The body of a vacuum gripper is a length of hollow extrusion. One end only has to be shut, airtight, and opened now and then for cleaning. Sizes are from the middle of the end face.
- End face: 130 wide, 50 high.
- Vacuum chamber: reaches ±51 across, and from 17 below to 8.5 above the middle.
- Two plugged air galleries, threads M18, at ±36 across, at mid-height.
- Threads: four M5, 14 deep, at ±58 across and ±15.5 up.
- Seal: O-ring with an 88 mm bore and a 2 mm cord.
- Pressure: up to a full vacuum inside; the atmosphere outside.
- The gripper bumps into cartons, so no sharp corners or proud screw heads.
- 150 a year.

A vacuum pulls the cover on: at most 106 x 40 mm x 0.1 MPa, about 420 N. The screws only have to squeeze the seal, and four M5 do that easily.

The O-ring's path is the tight spot. It has to pass outside the chamber at 51 mm and inside the screw holes, which begin at 55. A groove on a 106 x 40 mm path, 2.5 wide, fits between them. Its length of 283 mm matches the ring, and a depth of 1.6 squeezes the cord by 20%.

The cover is milled from 6061 flat, 9 mm thick, which lets the screw heads sink 5 mm. It measures 138 x 51 and stands slightly past the body. Its ends are bowed by 3 mm and its corners rounded to 4, so it slides off a carton's edge. Left square, the rims of both faces would still cut into a carton, so the outer rim has a chamfer of 1 mm. The inner one has 0.5 mm, as much as it stands past the body above and below. The outer face also has two shallow slots.

The model, in CadQuery:

```python
"""Plain end cover."""

import cadquery as cq

CLEAR = {3: 3.4, 4: 4.5, 5: 5.5, 6: 6.6, 8: 9, 10: 11, 12: 13.5, 16: 17.5}
GRIP_W = 130
GRIP_H = 50
COVER_T = 9
COVER_BOLTS = (116, 31)
RING_PATH = (106, 40, 5)
RING_GROOVE = (2.5, 1.6)
COVER_BOW = 3
COVER_RIM = (1, 0.5)  # chamfers round the outer face, and round the one toward the body
COVER_SLOT = (14, 3, 1.5)
COVER_SLOT_AT = (43, 21)


def corners(w, h):
    return [(x * w / 2, y * h / 2) for x in (-1, 1) for y in (-1, 1)]


def ring_outline(offset=0):
    w, h, r = RING_PATH
    return (
        cq.Workplane("XY")
        .rect(w + 2 * offset, h + 2 * offset)
        .extrude(RING_GROOVE[1])
        .edges("|Z")
        .fillet(r + offset)
    )


w, h = GRIP_W / 2 + 1, (GRIP_H + 1) / 2
cover = (
    cq.Workplane("XY")
    .moveTo(-w, -h)
    .lineTo(w, -h)
    .threePointArc((w + COVER_BOW, 0), (w, h))
    .lineTo(-w, h)
    .threePointArc((-w - COVER_BOW, 0), (-w, -h))
    .close()
    .extrude(COVER_T)
    .edges("|Z")
    .fillet(4)
)
cover = cover.faces(">Z").edges().chamfer(COVER_RIM[0])
cover = cover.faces("<Z").edges().chamfer(COVER_RIM[1])

groove = ring_outline(RING_GROOVE[0] / 2).cut(ring_outline(-RING_GROOVE[0] / 2))
cover = cover.cut(groove)

cover = (
    cover.faces(">Z")
    .workplane(origin=(0, 0, COVER_T))
    .pushPoints([(side * COVER_SLOT_AT[0], COVER_SLOT_AT[1]) for side in (-1, 1)])
    .slot2D(*COVER_SLOT[:2])
    .cutBlind(-COVER_SLOT[2])
)
cover = (
    cover.faces(">Z")
    .workplane(origin=(0, 0, COVER_T))
    .pushPoints(corners(*COVER_BOLTS))
    .cboreHole(CLEAR[5], 10, 5)
)

result = cover
```
